- Four of these hold one lift drive behind the front wall of a cabinet; a tester has three drives.
- Datum: the wall's inner face, on the axis of one fixing screw. "Outward" means sideways, away from the drive's middle.
- The drive's frame is a flat plate 46 mm behind the wall. An M4 screw comes through it from the rear, along the axis.
- The wall is 1.5 mm steel, painted after joining; its front must stay clean.
- Keep clear: moving cheeks from 12.5 mm inward, and a plunger that stands out of one of them, from 8.8 mm inward; a bush with its clips from 14.5 mm outward, which leaves 6 mm of depth there; moving parts or blocks from 9 mm above and below.
- Load: 45 N along the axis and 25 N vertically, when a lift jams.
- Room temperature, with a little water vapour.
- 3600 a year.

I need a 46 mm standoff in a narrow gap, with a thread at one end and a joint to thin sheet at the other. A Z folded from 1.5 mm DC01 steel gives both. Its foot points outward and the flange with the nut points inward, so spot-welding electrodes reach the foot without meeting the flange.

The width is 14 mm, which leaves at least 2 mm to whatever passes above and below. The web's outer face stands 10.5 mm from the screw, 4 mm clear of the bush's clips. The foot is thin enough to pass in front of them. The flange ends 7.5 mm inward of the screw, 1.3 mm short of the plunger. A self-clinching M4 nut sits in a 5.4 mm hole, since the screw comes from the rear.

The axial 45 N acts 9.75 mm from the web's middle: 440 N·mm over 5.25 mm³ is 84 MPa. The vertical 25 N adds about 23 MPa at the root. Together they stay below the steel's 140 MPa, as long as the frame's plate holds the flange flat.

CAD program (CadQuery, mm):

```python
"""Bracket. Its foot is spot-welded on z = 0; its nut stands on the z axis."""

import cadquery as cq

SHEET, BEND = 1.5, 1  # painted sheet and its inside radius
FLANGE = 18
BRACKET_H, BRACKET_W, BRACKET_NUT = 46, 14, 10.5  # Z bracket, and its nut from the web's outside
CLINCH_HOLE = 5.4

web, top = BRACKET_NUT - SHEET, BRACKET_H - SHEET  # inner faces of the web and the top flange
nearest = cq.selectors.NearestToPointSelector

bracket = (
    cq.Workplane("XZ")
    .polyline([
        (BRACKET_NUT - FLANGE, BRACKET_H),
        (BRACKET_NUT, BRACKET_H),
        (BRACKET_NUT, SHEET),
        (web + FLANGE, SHEET),
        (web + FLANGE, 0),
        (web, 0),
        (web, top),
        (BRACKET_NUT - FLANGE, top),
    ])
    .close()
    .extrude(BRACKET_W / 2, both=True)
    # outsides of the bends, then their insides
    .edges(nearest((BRACKET_NUT, 0, BRACKET_H)) + nearest((web, 0, 0)))
    .fillet(BEND + SHEET)
    .edges(nearest((web, 0, top)) + nearest((BRACKET_NUT, 0, SHEET)))
    .fillet(BEND)
    .faces(">Z")
    .workplane(origin=(0, 0, 0))
    .hole(CLINCH_HOLE)
)

result = bracket
```
